A pneumatic gripper needs 1,600 of these sliding jaws a year. Datum: centre of the finger pad, at the level of the sliding floor; x outward, z up, mm.
- It slides 3 inward to close. A cover guides it, placed here with the jaw open: ledges at z 5, their inner edges chamfered 0.9, in a pocket 23.6 wide with 2.5 corner radii that ends at x 14.8; above them a channel 14 wide with 3.5 corner radii, its roof at z 13.5, ending at x 13.8. The finger face stands at z 16.5 through a window 10 wide with 2.7 corner radii that ends at x 8.2, chamfered 0.3 where it leaves the roof.
- A wedge drives it by a T-rib 2.34 thick and 10 wide, its long edges chamfered 0.9, on a neck 3.6 wide and 3.2 long; behind the neck the wedge is 10 wide again. The rib's outer face passes x -13.2 at z 7.3 and leans 24.5° inward from vertical. It pulls with up to 1,230 N square to that face.
- When closed, the wedge's keys stand at x -19.7.
- Fingers: two M4 screws 9 apart along x, with 6 mm sleeves seated 2.5 deep.
- A 6 mm switch pin below: 4 mm flats along x, 1.5 deep, then a 3 mm spigot 3.5 long.
- Load: 250 N along x, 102 above the finger face, either way. Chips and coolant; 2 million cycles.

Sliding under load for 2 million cycles asks for a hard skin, and the thin lips of a T-slot ask for a tough core. Case-hardened 16MnCr5 gives both, save at the lips' thinnest edge. The jaw is milled soft, hardened, ground on its guide faces and nickel plated.

The finger load makes about 28 N·m at the ledges. I make the flange as long as the room allows, 33.7, to spread it. It is 22.8 wide and 4.95 high, under a neck 13.92 wide, with a 0.6 radius between them. The flange's outer edges are chamfered 0.2, and so are the neck's long top edges and upright inner edges: left sharp, they would score the guide. The upright ones are chamfered from z 5.6 up, since the ledges' own chamfer clears them below 5.9. The T-slot's edges on the sole would score the floor too, but the slot leans, and a chamfer round its mouth would come out uneven. So the sole is sunk 0.3 round the mouth, 11.5 wide and 9.8 long from the inner end, which keeps those edges off the floor and costs under 6% of the sole. The relief's own edges are chamfered 0.2. All this is milled before hardening, deep enough that grinding leaves these sizes.

The T-slot is 2.5 wide with round ends, so an end mill can finish it. No wheel reaches in after hardening, so the rib gets 0.08 of play a side. The lips are 2.4 thick, but above z 8.8 the jaw's inner end cuts them thinner, to about 0.5 at the top. There even a case 0.3 deep from each face meets in the middle and leaves no tough core. The lips' inner end and top, which nothing rubs, must therefore be masked before carburising: a 0.3 case on the slot's side alone leaves about 0.2 of core. The model doesn't mark this masking yet. The wedge's keys stand only 0.5 beyond that end, so this is the place to proof-test.

The model, in build123d:

```python
"""Jaw."""

from math import cos, radians, sin, tan
from build123d import *

LENGTH = 83
CAP_H = 9
BODY_H = 23.5
SEAM_Z = CAP_H + BODY_H
PITCH = {2: 0.4, 3: 0.5, 4: 0.7, 5: 0.8}
POINT_ANGLE, LEAD_IN, THREAD_LEAD = 140, 0.3, 0.1
TAP_LEAD, TAP_ROOM = 2.5, 1.5  # pitches: every thread's depth is full thread; the tap's lead and room for its chips lie beyond
PISTON_STROKE = 7
RAMP = 24.5
HEAD_W = 10
RAMP_SPAN = 21.6
T_SLOT, T_SLOT_FLAT, THROAT_W, LIP = 2.5, 8.4, 5, 2.4  # the jaw's round-ended T-slot, measured square to the ramp
RIB_PLAY, SIDE_PLAY = 0.08, 0.2  # a side, with room for the quench and the plating
ROOT_R, CORNER_R = 0.6, 0.5  # inside corners of hardened pieces, beside ground faces and elsewhere
ROD_L = 16.8
RIM_H = 7
TOP_BOSS_H = 1
LOW_BOSS_H = 2.5
PISTON_H = LOW_BOSS_H + RIM_H + TOP_BOSS_H
ROD_SEAT = 2
WELL_H = 1.5
BORE_H = PISTON_H + PISTON_STROKE - WELL_H
JAW_X = 24  # pad centre, open
PAD_L, PAD_W, PAD_R, PAD_H = 16, 9.6, 2.5, 16.5
CHANNEL_W = 14
CHANNEL_H = 13.5
CHANNEL_R = 3.5
LEDGE_W = 23.6
LEDGE_H = 5
GUIDE_PLAY, LEDGE_PLAY, ROOF_PLAY, PURGE_GAP = 0.08, 0.05, 0.1, 0.4  # 0.04 of play in width and 0.035 in height once coated
JAW_W, JAW_H = CHANNEL_W - GUIDE_PLAY, CHANNEL_H - ROOF_PLAY
FLANGE_W, FLANGE_H = LEDGE_W - 2 * PURGE_GAP, LEDGE_H - LEDGE_PLAY
FLANGE_R, FLANGE_CHAMFER, FLANGE_LEAD = 2, 0.2, 0.6  # the chamfer and the lead-in blunt the flange's outer edges; the neck has the same chamfer
JAW_IN, JAW_OUT, BLOCK_OUT, JAW_NOSE = 19.2, 14.5, 13.5, 1  # from the pad's centre; when closed, the nose clears the roots of the wedge's keys
SOLE_RELIEF_L, SOLE_RELIEF_W, SOLE_RELIEF_H = 9.8, 11.5, 0.3  # from the inner end; keeps the T-slot's edges off the sliding floor
FINGER_PITCH = 9
SLEEVE_D = 6
SLEEVE_SEAT, FINGER_THREAD = 2.5, 6
PIN_FLATS = 4
PIN_SEAT_L, PIN_SEAT_H, PIN_PLAY = 9, 1.5, 0.04  # a slot in the jaw's sole takes the switch pin's flats and keeps it from turning
SPIGOT_HOLE_D = 3.1
SPIGOT_HOLE = 4
ROOF_Z = CAP_H + BORE_H
WEDGE_Z = ROOF_Z - ROD_SEAT + ROD_L
SIDES = (1, -1)
FINGER_HOLES = [(i * FINGER_PITCH / 2, 0) for i in SIDES]
UP = (0, 0, 1)
DOWN = (0, 0, -1)
HANGING = (Align.CENTER, Align.CENTER, Align.MAX)
ALONG_RAMP = Vector(-sin(radians(RAMP)), 0, cos(radians(RAMP)))
OFF_RAMP = Vector(cos(radians(RAMP)), 0, sin(radians(RAMP)))
RAMP_FOOT = Vector(RAMP_SPAN / 2, 0, 0)  # on the wedge
JAW_RAMP_FOOT = RAMP_FOOT + Vector(-JAW_X, 0, WEDGE_Z - SEAM_Z) + OFF_RAMP * RIB_PLAY  # on the jaw
FLANGE_TIP = Vector(FLANGE_LEAD - JAW_IN, 0, FLANGE_H)  # where the flange's lead-in begins


def at(places, z, out=UP):
    """Places on a level face that looks toward out."""
    return Locations(*[Plane((x, y, z), z_dir=out) for x, y in places])


def hole(d, depth, lead=0, point=False):
    """A hole into the face at each place, with a 45 degree lead-in and the drill's point."""
    Cylinder(d / 2, depth, align=HANGING, mode=Mode.SUBTRACT)
    if lead:
        Cone(d / 2, d / 2 + lead, lead, align=HANGING, mode=Mode.SUBTRACT)
    if point:
        with Locations((0, 0, -depth)):
            Cone(0, d / 2, d / 2 / tan(radians(POINT_ANGLE / 2)), align=HANGING, mode=Mode.SUBTRACT)


def tap_depth(m, full):
    """How deep the tap's tip goes, for that depth of full thread."""
    return full + TAP_LEAD * PITCH[m]


def drill_depth(m, full):
    return tap_depth(m, full) + TAP_ROOM * PITCH[m]


def tapped(m, full, drilled=None):
    """A thread into the face at each place, and its tap drill's hole beyond it."""
    hole(m, tap_depth(m, full), THREAD_LEAD)
    hole(m - PITCH[m], drilled or drill_depth(m, full), point=True)


def edges_at(part, z):
    return part.edges().filter_by(lambda e: abs(e.bounding_box().min.Z - z) < 1e-4 and abs(e.bounding_box().max.Z - z) < 1e-4)


def root_edges(part):
    """The edges at which bosses or openings leave the second highest level face."""
    return [edge for wire in part.faces().filter_by(Plane.XY).sort_by(Axis.Z)[-2].inner_wires() for edge in wire.edges()]


def flange_outline():
    """The jaw's plan: corners as x, y, radius."""
    y = FLANGE_W / 2
    half = [(-JAW_IN, JAW_NOSE - y, 0), (JAW_NOSE - JAW_IN, -y, 0), (JAW_OUT, -y, FLANGE_R)]
    return half + [(u, -v, r) for u, v, r in reversed(half)]


with BuildPart() as jaw:
    # flange and guide block, trimmed to the plan
    with BuildSketch():
        with Locations((JAW_OUT, 0)):
            RectangleRounded(LENGTH, FLANGE_W, FLANGE_R, align=(Align.MAX, Align.CENTER))
    extrude(amount=FLANGE_H)
    chamfer(edges_at(jaw, FLANGE_H), FLANGE_CHAMFER)
    with BuildSketch(Plane.XY.offset(FLANGE_H)):
        with Locations((BLOCK_OUT, 0)):
            RectangleRounded(LENGTH / 2, JAW_W, CHANNEL_R, align=(Align.MAX, Align.CENTER))
    extrude(amount=JAW_H - FLANGE_H)
    chamfer(edges_at(jaw, JAW_H), FLANGE_CHAMFER)
    fillet(root_edges(jaw), ROOT_R)
    with BuildSketch() as plan:
        Polygon(*[corner[:2] for corner in flange_outline()], align=None)
        fillet(plan.vertices().group_by(Axis.X)[-1], FLANGE_R)
    extrude(amount=JAW_H, mode=Mode.INTERSECT)

    # chamfers on the neck's upright inner edges, above its root
    with BuildSketch(Plane.XY.offset(LEDGE_H + ROOT_R)):
        with Locations(*[(-JAW_IN, j * JAW_W / 2) for j in SIDES]):
            RegularPolygon(FLANGE_CHAMFER, 4)
    extrude(amount=JAW_H, mode=Mode.SUBTRACT)

    # relief in the sole, round the T-slot's mouth
    with BuildSketch():
        with Locations((SOLE_RELIEF_L - JAW_IN, 0)):
            RectangleRounded(LENGTH / 2, SOLE_RELIEF_W, T_SLOT / 2, align=(Align.MAX, Align.CENTER))
    extrude(amount=SOLE_RELIEF_H, mode=Mode.SUBTRACT)

    # lead-ins round the sole and its relief, and at the flange's inner end
    chamfer(edges_at(jaw, 0), FLANGE_CHAMFER)
    with BuildSketch(Plane(FLANGE_TIP, x_dir=OFF_RAMP, z_dir=ALONG_RAMP)):
        with GridLocations(0, JAW_W + 2 * ROOT_R + FLANGE_W, 1, 2):
            Rectangle(2 * FLANGE_LEAD, FLANGE_W, align=(Align.MAX, Align.CENTER))
    extrude(amount=FLANGE_LEAD, mode=Mode.SUBTRACT)

    # finger pad
    with BuildSketch(Plane.XY.offset(JAW_H)):
        RectangleRounded(PAD_L, PAD_W, PAD_R)
    extrude(amount=PAD_H - JAW_H)
    fillet(root_edges(jaw), CORNER_R)

    # slanted T-slot for the wedge, and the clearing in front of its lips
    across = (Align.MAX, Align.CENTER)
    with BuildSketch(Plane(JAW_RAMP_FOOT, x_dir=OFF_RAMP, z_dir=ALONG_RAMP)):
        with Locations((-T_SLOT / 2, 0)):
            SlotCenterToCenter(T_SLOT_FLAT, T_SLOT, rotation=90)
        Rectangle(T_SLOT + LIP, THROAT_W, align=across)
        with Locations((-T_SLOT - LIP, 0)):
            RectangleRounded(JAW_H, HEAD_W + 2 * SIDE_PLAY, CORNER_R, align=across)
    extrude(amount=PAD_H, both=True, mode=Mode.SUBTRACT)

    # finger threads under the sleeves' seats
    with at(FINGER_HOLES, PAD_H):
        hole(SLEEVE_D, SLEEVE_SEAT, LEAD_IN)
    with at(FINGER_HOLES, PAD_H - SLEEVE_SEAT):
        tapped(4, FINGER_THREAD)

    # seat of the target pin
    with BuildSketch():
        SlotOverall(PIN_SEAT_L, PIN_FLATS + PIN_PLAY)
    extrude(amount=PIN_SEAT_H, mode=Mode.SUBTRACT)
    chamfer(jaw.faces().sort_by(Axis.Z)[0].inner_wires()[0].edges(), LEAD_IN)
    with at([(0, 0)], PIN_SEAT_H, DOWN):
        hole(SPIGOT_HOLE_D, SPIGOT_HOLE, LEAD_IN, point=True)

result = jaw.part
```
